We need a ring between a robot's forearm and wrist that centres one on the other, clamps the wrist's main bearing and carries three shaft tips. Datum is the forearm's end face, forward positive. The forearm has a recess 144 mm across and 6 mm deep. Its floor is open 110 mm wide in the middle, and a 34 mm pocket round each shaft cuts away floor and rim. Two 4 mm pins stand 5 mm out of its floor, on a 62.5 mm radius at 20° and 70°; the second is a diamond pin, free along the line to the first. The wrist housing has a 135 mm bore from 0.2 forward. In it sits the bearing's outer ring, with its rear face at 19; screws pull the housing back onto it.

The shaft tips, 10 mm thick, lie on the same radius at 135°, 225° and 315° and end at 0. Each runs in a bush 12 mm outside and 7 mm long, whose 18 x 1 mm flange faces back. Each presses sideways with up to 1.7 kN. Inside turn a 102.5 mm gear hub and, from 9 to 19, a 124 mm nut. Make 300 a year.

One ring does all three jobs, so shaft tips, forearm and wrist are located from the same piece. It is 25 mm long, from the recess floor to the bearing, so the housing's screws clamp the outer ring through it. Its rear flange stops 0.2 mm below the forearm's face and can't hold the joint open.

The two pilots are 143.97 and 134.97 mm, slip fits in their bores. Inside, a 105 mm bore lets the 102.5 mm gear hub slide through, and from 6 mm forward it opens to 127 mm for the nut.

Three bush holes, 12 mm wide and 6 mm deep, are reamed from the back, so the bush flanges lie on the rear face. About 3.5 mm of flange stands outside each hole. The flange is only 5.8 mm thick and the drill runs 7 mm deep, so each hole breaks out in front of it and leaves a nick in the front pilot, 1 mm deep and about 7 mm wide. Its edges must be deburred, or the housing won't slide on. The two pin holes are reamed from the same side.

C45 is stiff enough for the tip loads and grinds well. The ring is turned from tube, and both pilots are ground.

CAD program (CadQuery, mm):

```python
"""Spigot ring. Carries the tips of the drive shafts, centres the wrist on the forearm, and clamps the roll bearing.

z points forward from the crossing of the robot's axes 4 and 5, so the forearm's end face is at z = -117.
"""

import math
import cadquery as cq

EDGE = 0.5  # lead-in of seats and turned edges
PLAY = 0.03  # off the shaft of a slip fit
NIP = 0.2  # under a flange that clamps a bearing's ring, so that it bears on the ring alone


def polar(radius, angle):
    return radius * math.cos(math.radians(angle)), radius * math.sin(math.radians(angle))


FOREARM_L = 998  # axis 3 to the crossing of axes 4 and 5
FOREARM_TIP = 881
WRIST_FACE = FOREARM_TIP - FOREARM_L
MODULE = 1.25
PINION_TEETH = 20
RING_GEAR_TEETH = 80
RING_GEAR_TIP = MODULE * (RING_GEAR_TEETH + 2)
SHAFT_CIRCLE = MODULE * (RING_GEAR_TEETH + PINION_TEETH)
SHAFT_AT = {"roll": 135, "bend": 225, "twist": 315}
SHAFTS = [polar(SHAFT_CIRCLE / 2, angle) for angle in SHAFT_AT.values()]
BUSH_OD = 12  # housing bore
BUSH_L = 7  # length in all, flange included
BUSH_WALL = 1.0  # wall and flange thickness
SPIGOT_D = 144
SPIGOT_DEEP = 6
SPIGOT_BACK = WRIST_FACE - SPIGOT_DEEP
SPIGOT_DOWELS = [polar(SHAFT_CIRCLE / 2, angle) for angle in (20, 70)]
ROLL_BEARING_OD = 135
ROLL_BEARING_Z = -98
ROLL_NUT_START = ROLL_BEARING_Z - 10
WRIST_DOWEL_D = 4
RUN_ON = 1  # of the drill under a blind reamer


def level(z):
    return cq.Workplane("XY", origin=(0, 0, z))


def reamed(at, d, depth):
    """Blind reamed holes, up from the ring's back face, with the drill's run-on."""
    reamer = level(SPIGOT_BACK).pushPoints(at).circle(d / 2).extrude(depth)
    drill = level(SPIGOT_BACK).pushPoints(at).circle((d - 0.2) / 2).extrude(depth + RUN_ON)
    return reamer.union(drill)


# flange and bearing clamp
ring = (
    level(SPIGOT_BACK)
    .circle((SPIGOT_D - PLAY) / 2)
    .extrude(WRIST_FACE - NIP - SPIGOT_BACK)
    .union(level(SPIGOT_BACK).circle((ROLL_BEARING_OD - PLAY) / 2).extrude(ROLL_BEARING_Z - SPIGOT_BACK))
)

# bore over the ring gear, and room for the roll nut
ring = ring.cut(
    level(SPIGOT_BACK).circle((RING_GEAR_TIP + 2.5) / 2).extrude(ROLL_BEARING_Z - SPIGOT_BACK)
).cut(
    level(ROLL_NUT_START - 3).circle((ROLL_BEARING_OD - 8) / 2).extrude(ROLL_BEARING_Z - ROLL_NUT_START + 3)
)

# lead-in on each square outer edge
ring = (
    ring.faces(">Z").edges().chamfer(EDGE)
    .edges(cq.selectors.RadiusNthSelector(-1)).chamfer(EDGE)
    .edges(cq.selectors.RadiusNthSelector(0)).chamfer(EDGE)
)

# seats of the shafts' bushes, and dowel holes
result = (
    ring
    .cut(reamed(SHAFTS, BUSH_OD, BUSH_L - BUSH_WALL))
    .cut(reamed(SPIGOT_DOWELS, WRIST_DOWEL_D, BUSH_L - BUSH_WALL))
)
```
